Each arm of a cargo drone is held down by a slim brace. We need the piece that ties the brace's foot to a rail of the lower frame.

- The rail is a round tube of 30 mm. Its axis is the datum.
- The brace pulls square to the rail, straight away from its axis, with up to 8.0 kN at full thrust.
- The brace ends in a rod end: ball 12 mm wide with an 8 mm bore, head 24 mm in diameter. Its centre lies 34 mm from the rail's axis.
- The rod end turns on a shoulder screw, 8 mm in diameter and 20 mm long, with an M6 thread of 11 mm.
- The brace must tilt a few degrees about that screw during assembly.
- The piece may not turn or creep on the rail. The rail may have one cross hole, 5.2 mm at most.
- Rain and vibration. We need 300 a year.

An 8 kN pull on one side of a pin would bend it, so the rod end sits in a fork. The lug is milled from 6061-T6 as a closed ring round the rail, with the fork in line with the pull.

The fork is 12.4 mm wide for the 12 mm ball. Its floor lies 20.5 mm from the rail's axis, which leaves 1.5 mm beyond the rod end's head. The cheek under the screw's head is 5 mm thick. The other is 13.6 mm, to hold the full M6 thread.

The shoulder reaches 2.6 mm into the thick cheek, and bears on 2.3 mm, as its end has a 0.3 mm chamfer. The middle of that bearing lies 7.35 mm from the ball's centre, against 8.7 mm in the thin cheek, so it takes 8.7 / 16.05 = 54% of the load, or 4,340 N. Bearing pressure is 4,340 / (8 x 2.3) = 236 MPa, against a yield of about 275 MPa. This is the tightest place in the part.

The ring is 31 mm long and bored 30.15 mm. One M5 bolt crosses lug and rail, square to the pull, and stops turning and creep.

In a plain tapped hole the shoulder screw could back out under vibration, and without it the arm is no longer held down. So its M6 thread is degreased and fitted with medium-strength thread locker, of a grade that sets on aluminium. The locker is kept off the shoulder, where the rod end turns. The screw still comes out with a hand key, and gets fresh locker each time it goes back.

The model, in CadQuery:

```python
"""Brace lug."""

import math
import cadquery as cq

SNUG = {5: 5.2, 6: 6.2, 8: 8.2}  # holes in which a screw locates
BOND = 0.15  # play of a socket on a drawn tube
LEAD = 0.5  # lead-in chamfer
BRACE_FORK = 12.4
BRACE_CHEEK = 5
BRACE_BOLT_D = 8
BRACE_BOLT_L = 20
LUG_T = 31
LUG_D = 40
LUG_REACH = 34
LUG_EYE_R = 10
LUG_FLOOR = 20.5
RAIL_D = 30


def polar(r, angle):
    return (r * math.cos(math.radians(angle)), r * math.sin(math.radians(angle)))


def link_outline(plane, r0, r1, reach):
    """Two circles and their tangents, along x."""
    slant = math.degrees(math.acos((r0 - r1) / reach))
    (x0, y0), (x1, y1) = polar(r0, slant), polar(r1, slant)
    return (
        plane.moveTo(x0, -y0)
        .lineTo(reach + x1, -y1)
        .threePointArc((reach + r1, 0), (reach + x1, y1))
        .lineTo(x0, y0)
        .threePointArc((-r0, 0), (x0, -y0))
        .close()
    )


CORNER_W = RAIL_D + 7
BRACE_BOLT_TOP = BRACE_FORK / 2 + BRACE_CHEEK  # from the middle of a fork to the screw's head

top = cq.Workplane("XY", origin=(0, 0, BRACE_BOLT_TOP))
body = (
    link_outline(top, LUG_D / 2, LUG_EYE_R, LUG_REACH)
    .extrude(-LUG_T)
    .intersect(cq.Workplane("XY").box(4 * LUG_D, CORNER_W, 4 * LUG_T))
)

# the rail's socket, with a lead-in at both ends
body = (
    body.faces(">Z")
    .workplane(origin=(0, 0, 0))
    .hole(RAIL_D + BOND)
    .edges(cq.selectors.RadiusNthSelector(1))
    .chamfer(LEAD)
)

fork = (
    cq.Workplane("XY", origin=(LUG_FLOOR, 0, 0))
    .box(LUG_D, LUG_D, BRACE_FORK, centered=(False, True, True))
)
body = body.cut(fork)

# The shoulder bears in both cheeks of the fork.
body = (
    body.faces(">Z")
    .workplane(origin=(LUG_REACH, 0, 0))
    .cboreHole(6, BRACE_BOLT_D, BRACE_BOLT_L)  # tapped M6; the screw is fitted with thread locker
)

cross_hole = cq.Workplane("XZ").circle(SNUG[5] / 2).extrude(CORNER_W, both=True)

result = body.cut(cross_hole)
```
